- Seals the gap where a robot joint's housing turns over the part below it.
- Datum: the lower part's flat, greased face, 147 or 148 mm outside and 141 mm inside. The housing, also 148 mm across, starts 1 mm above it.
- The housing has a rebate, 144.4 mm across with a 0.5 mm chamfer at its mouth, whose floor lies 4 mm above the datum; from the floor up its bore is 141 mm.
- Screw heads inside turn with the lower part, out to 139.5 mm diameter.
- Turns up to 175° either way at 120°/s. Drag should be small.
- Splashes and dust from outside (IP54), grease inside.
- Must not show beyond the 148 mm outline.
- 800 a year, two in each arm.

A plain foam or O-ring in this gap would drag and wear, so I use a thin lip on a solid heel, pressed in a mould from NBR, which stands grease.

The heel is 1.2 mm high and 144.35 mm across, and is glued to the rebate's floor. From it a lip 0.85 mm thick slants down and outward. Because it points out, spray presses it onto the face instead of lifting it.

Relaxed, the tip reaches 0.5 mm below the datum. The face bends it back by that much, which keeps it in touch if the gap varies a little. It rubs at a radius of about 73 mm, so 120°/s makes only 0.15 m/s on a greased face.

The lip ends at 146 mm relaxed and at about 147 mm when the face bends it back, inside the housing's outline, and the 141 mm bore clears the turning screw heads.

CAD program (CadQuery, mm):

```python
"""Shoulder seam ring."""

import cadquery as cq

BOND = 0.05  # off a bonded seat
LEAD_IN = 0.5
SEAM = 1  # between a housing and the face that it turns on
SEAM_RING, SEAM_PRELOAD = (2.2, 3), 0.5  # the lip ring's seat: how far outside the register, how deep; how far the face bends its lip back
REGISTER = 140  # diameter, of the shoulder's joint face


def seam_seat(register):
    """Diameter and floor of the seam ring's seat."""
    return register + 2 * SEAM_RING[0], SEAM + SEAM_RING[1]


def seam_ring_section(register):
    """A lip 0.85 thick that points outward, so that spray presses it shut. It runs greased on the driven face, and is drawn relaxed."""
    (seat, floor), bore, z_tip = seam_seat(register), register + 2 * LEAD_IN, -SEAM_PRELOAD
    neck, z_heel, z_knee = bore + 1.8, floor - 1.2, floor - 2
    return [(bore, floor), (seat - BOND, floor), (seat - BOND, z_heel), (neck, z_heel), (neck, z_knee + 0.2), (bore + 5, z_tip + 0.5), (bore + 3.6, z_tip), (bore, z_knee)]


ring = (
    cq.Workplane("XZ")
    .polyline([(d / 2, z) for d, z in seam_ring_section(REGISTER)])
    .close()
    .revolve(360, (0, 0), (0, 1))
)

result = ring
```
